This is the top half of a quadcopter's central body, 1,000 a year, which clamps four 40 mm arm tubes down onto the lower half; the tubes lie at 45° to the fore-and-aft line, start 90 mm from the centre, and each may be lifted by 147 N at 708 mm. Taking the plane of the arm axes as datum, the lower half's octagonal rim lies on it, 274 mm wide, 358 mm long and 326 mm across the arm faces, with M5 screw places 100 and 148 mm out along each arm and 27 mm to either side, and a soft seam seal needs a gap of 1.35 mm. Above, a canopy seal needs a flat deck at 26 mm, the canopy seats at 36 mm at (±110, ±45), where its M3 screws run in heat-set inserts 5 mm long that need a 4 mm hole, an electronics tray seats at 33 mm on 2.9 mm thread-forming screws at (±34, ±70), and leads must pass up to it.

The arms set the load. Levering about the saddle at 100 mm, a tube pushes up at 148 mm with 147 × 608 / 48 = 1,860 N, or about 930 N on each of the two outer screws. That suits a ribbed moulding in PA6-GF30.

Five 2.2 mm ribs cross each tube between 100 and 148 mm. Their bore is 0.06 mm under the tube's 40 mm, so they crush slightly and grip. A sixth rib stands just behind the tube's end and has a 32 mm opening for the leads.

The rim ends 1.35 mm short of the arm plane, so the screws load the tubes and not the rim. Each screw sits in a deep well with 4 mm of plastic under its washer. The deck is 2.5 mm thick, and the ribs have 0.6° of draft so that the part leaves the mould.

Posts 10 and 7 mm high carry canopy and tray. A large octagonal opening and four 13 mm holes pass the leads.

The model, in CadQuery:

```python
"""Upper body. Built deck down, with the deck's outer face on z = 0 and the plane of the arm axes at z = 26; it is turned over on the aircraft."""

from math import sqrt
import cadquery as cq

CLEAR = {3: 3.4, 4: 4.5, 5: 5.5, 6: 6.2}  # clearance holes by screw size


def four(x, y):
    return [(x, y), (-x, y), (-x, -y), (x, -y)]


ARM_D = 40
ARM_ANGLES = [225, 315, 45, 135]
BODY_SPLIT = (137, 179, 163)
BODY_DECK = (133, 173, 159)
UPPER_H = 26
BODY_WALL = 2.5
RIB, LOW_RIB_H, RIB_DRAFT = 2.2, 10, 0.6
STOP_RIB_R, SADDLE_RIBS, SADDLE_HALF, SADDLE_CRUSH = 88, range(100, 149, 12), 27, 0.06
SEAM_GAP = 1.35
UPPER_RIM, SCREW_SEAT = UPPER_H - SEAM_GAP, 4
BODY_SCREWS = [(r, s * SADDLE_HALF) for r in (SADDLE_RIBS[0], SADDLE_RIBS[-1]) for s in (1, -1)]
WELL, DECK_OPENING = 82, (76, 60, 84)
PILOT = 2.4  # for 2.9 thread-forming screws
TRAY_SCREWS = four(34, 70)
TRAY_POST_H = 7
DECK_PORTS = four(42, 106)
DECK_PORT_D = 13
CANOPY_SCREWS = four(110, 45)
CANOPY_POST_H = 10
ARM_ROOT = 90


def octagon_points(size, inset=0):
    w, l, d = (v - inset for v in size)
    s = d * sqrt(2)
    return [(w, s - w), (s - l, l), (l - s, l), (-w, s - w), (-w, w - s), (l - s, -l), (s - l, -l), (w, w - s)]


def tub(floor, height, inset=0):
    """A solid tub from the floor octagon up to the split octagon."""
    return (
        cq.Workplane("XY")
        .polyline(octagon_points(floor, inset)).close()
        .workplane(offset=height)
        .polyline(octagon_points(BODY_SPLIT, inset)).close()
        .loft()
    )


def turned(points):
    """A half section of (radius, height) points turned about the z axis."""
    return cq.Workplane("XZ").polyline(points).close().revolve(360, (0, 0, 0), (0, 1, 0))


def placed(body, points):
    return cq.Workplane("XY").pushPoints(points).eachpoint(lambda loc: body.val().moved(loc))


def round_body(body):
    """Copies at the four arms of a body built along +x."""
    return cq.Workplane("XY").newObject(
        [shape.rotate(cq.Vector(0, 0, 0), cq.Vector(0, 0, 1), angle) for angle in ARM_ANGLES for shape in body.vals()]
    )


def body_half(floor, height):
    """A ribbed tub with four arm saddles, its floor on z = 0 and the split at height."""
    room = tub(floor, height, BODY_WALL + 0.2).cut(cq.Workplane("XY").box(400, 400, 2 * BODY_WALL))
    shell = tub(floor, height).edges("not >Z").fillet(4).cut(room)

    arm_ribs = (
        cq.Workplane("XY", origin=(0, 0, 2))
        .pushPoints([(r, 0) for r in (STOP_RIB_R, *SADDLE_RIBS)])
        .rect(RIB, 2 * SADDLE_HALF)
        .extrude(height - 2, taper=RIB_DRAFT)
        .pushPoints([(STOP_RIB_R - 2 + 45, SADDLE_HALF), (STOP_RIB_R - 2 + 45, -SADDLE_HALF)])
        .rect(90, RIB)
        .extrude(height - 2, taper=RIB_DRAFT)
    )
    bay = SADDLE_HALF * sqrt(2)
    low_ribs = (
        cq.Workplane("XY", origin=(0, 0, 2))
        .pushPoints([(0, WELL + 6), (0, -WELL - 6)])
        .rect(2 * (WELL + 6 - bay), RIB - 0.4)
        .pushPoints([(0, 124), (0, -124)])
        .rect(2 * (124 - bay), RIB - 0.4)
        .pushPoints([(WELL + 36, 0), (-WELL - 36, 0)])
        .rect(60, RIB - 0.4)
        .extrude(LOW_RIB_H - 2, taper=RIB_DRAFT)
        .pushPoints([(WELL + 6, 0), (-WELL - 6, 0)])
        .rect(RIB - 0.4, 2 * (WELL + 6 - bay))
        .pushPoints(four(24, WELL + 56))
        .rect(RIB - 0.4, 100)
        .extrude(LOW_RIB_H - 2, taper=RIB_DRAFT)
    )
    ribs = low_ribs.union(round_body(arm_ribs)).intersect(tub(floor, height, 1.6))

    saddle = cq.Workplane("YZ", origin=(ARM_ROOT, 0, height)).circle((ARM_D - SADDLE_CRUSH) / 2).extrude(90)
    stop = cq.Workplane("YZ", origin=(STOP_RIB_R - 3, 0, height)).circle((ARM_D - 8) / 2).extrude(6)
    return shell.union(ribs).cut(round_body(saddle)).cut(round_body(stop))


tower = turned([(0, 2), (7.7, 2), (7, UPPER_H), (0, UPPER_H)])
well = turned([(0, 0), (5.9, 0), (5.3, UPPER_RIM - SCREW_SEAT), (CLEAR[5] / 2, UPPER_RIM - SCREW_SEAT), (CLEAR[5] / 2, UPPER_H), (0, UPPER_H)])
canopy_post = turned([(2, 0), (4.2, 0), (4, -CANOPY_POST_H), (2, -CANOPY_POST_H)])
tray_post = turned([(PILOT / 2, 0), (3.4, 0), (3.2, -TRAY_POST_H), (PILOT / 2, -TRAY_POST_H)])
deck_opening = (
    cq.Workplane("XY")
    .polyline(octagon_points(DECK_OPENING)).close()
    .extrude(BODY_WALL)
    .edges("|Z").fillet(6)
)
deck_holes = (
    cq.Workplane("XY")
    .pushPoints(TRAY_SCREWS).circle(PILOT / 2)
    .pushPoints(DECK_PORTS).circle(DECK_PORT_D / 2)
    .extrude(BODY_WALL)
)
above_rim = cq.Workplane("XY", origin=(0, 0, UPPER_RIM)).box(400, 400, 10, centered=(True, True, False))

result = (
    body_half(BODY_DECK, UPPER_H)
    .union(round_body(placed(tower, BODY_SCREWS)))
    .cut(round_body(placed(well, BODY_SCREWS)))
    .union(placed(canopy_post, CANOPY_SCREWS))
    .union(placed(tray_post, TRAY_SCREWS))
    .cut(deck_holes)
    .cut(deck_opening)
    .cut(above_rim)
)
```
